Needed: the pin on which an oven door's latch lever turns.

Heights are measured outward from the door's side.
- Base: a stainless 304 boss with an M8 × 1 thread right through, from height 0 to 10 mm. The pin must not press on the door behind it.
- Lever: also 304, with a greased 10 mm bore from height 10.5 to 21 mm. Above this is a recess 13.5 mm across and 3 mm deep, and nothing may stand out of it.
- A wave washer under the lever is 1.2 mm high when free. It should be held at 0.5 mm, so that its friction keeps the lever where it is put. Tightening the pin must not change this.
- Loads, at worst in one direction: 310 N from the latch's hook at height 13 mm, and 100 N from the hand at height 22.5 mm.
- It is fitted from outside with a screwdriver.
- 600 a year.

The lever must turn with a set friction however hard the pin is tightened, so I make it a shoulder screw.

- **Shoulder.** The 9.95 mm shank seats on the boss and is 11 mm long. Lever and washer take 10.5 + 0.5 mm of that, so the washer is always held at 0.5 mm.
- **Head.** 13 mm across and 3 mm high, it fills the recess level with the lever. A 1.6 mm slot takes the screwdriver.
- **Thread.** M8 × 1 ends 0.2 mm short of the door's side. A 6.5 mm relief under the shoulder lets the shank seat fully. Each closing of the lever drags the pin the way it unscrews, so the thread is set with medium threadlocker and kept free of the bore's grease.
- **Strength.** The relief is the weakest section: (310 × 4.5 + 100 × 14) / 27 = 104 MPa.

The pin is turned from 17-4PH bar, bought aged. It is far stronger than this stress needs, but a 304 pin in a 304 lever would tend to gall. The hard steel runs in it with grease.

CAD program (build123d, mm):

```python
"""Latch pivot. Seated on its shoulder, it holds the lever on the wave washer, whose friction keeps the lever where it is put."""

from build123d import *

CUT = Mode.SUBTRACT
LEVER_FROM = 10.5
LEVER_TO = 24
WAVE_T = 0.5
BOSS_TOP = LEVER_FROM - WAVE_T
PIVOT_D, PIVOT_THREAD, PIVOT_HEAD, PIVOT_HEAD_T, PIVOT_SLOT = 10, 8, 13, 3, 1.6


def block(xs, ys, zs, mode=Mode.ADD):
    """A box between two values of x, of y and of z."""
    with Locations((sum(xs) / 2, sum(ys) / 2, sum(zs) / 2)):
        Box(*(abs(b - a) for a, b in (xs, ys, zs)), mode=mode)


def outline(points, plane=Plane.XY, radius=0):
    """A sketch through the points, with all corners rounded to radius."""
    with BuildSketch(plane) as sketch:
        with BuildLine():
            Polyline(*points, close=True)
        make_face()
        if radius:
            fillet(sketch.vertices(), radius)
    return sketch.sketch


def turned(*profile, mode=Mode.ADD):
    """Revolves a profile of (diameter, z) about z."""
    revolve(outline([(d / 2, z) for d, z in profile], Plane.XZ), Axis.Z, mode=mode)


shank, relief, under_head = PIVOT_D - 0.05, PIVOT_THREAD - 1.5, LEVER_TO - PIVOT_HEAD_T
with BuildPart() as part:
    turned((0, 0.2), (relief, 0.2), (PIVOT_THREAD, 0.7), (PIVOT_THREAD, BOSS_TOP - 1.5), (relief, BOSS_TOP - 1.5), (relief, BOSS_TOP), (shank - 0.4, BOSS_TOP), (shank, BOSS_TOP + 0.2),
           (shank, under_head), (PIVOT_HEAD, under_head), (PIVOT_HEAD, LEVER_TO - 0.5), (PIVOT_HEAD - 1, LEVER_TO), (0, LEVER_TO))
    block((-PIVOT_SLOT / 2, PIVOT_SLOT / 2), (-PIVOT_HEAD, PIVOT_HEAD), (LEVER_TO - PIVOT_SLOT, LEVER_TO), CUT)

result = part.part
```
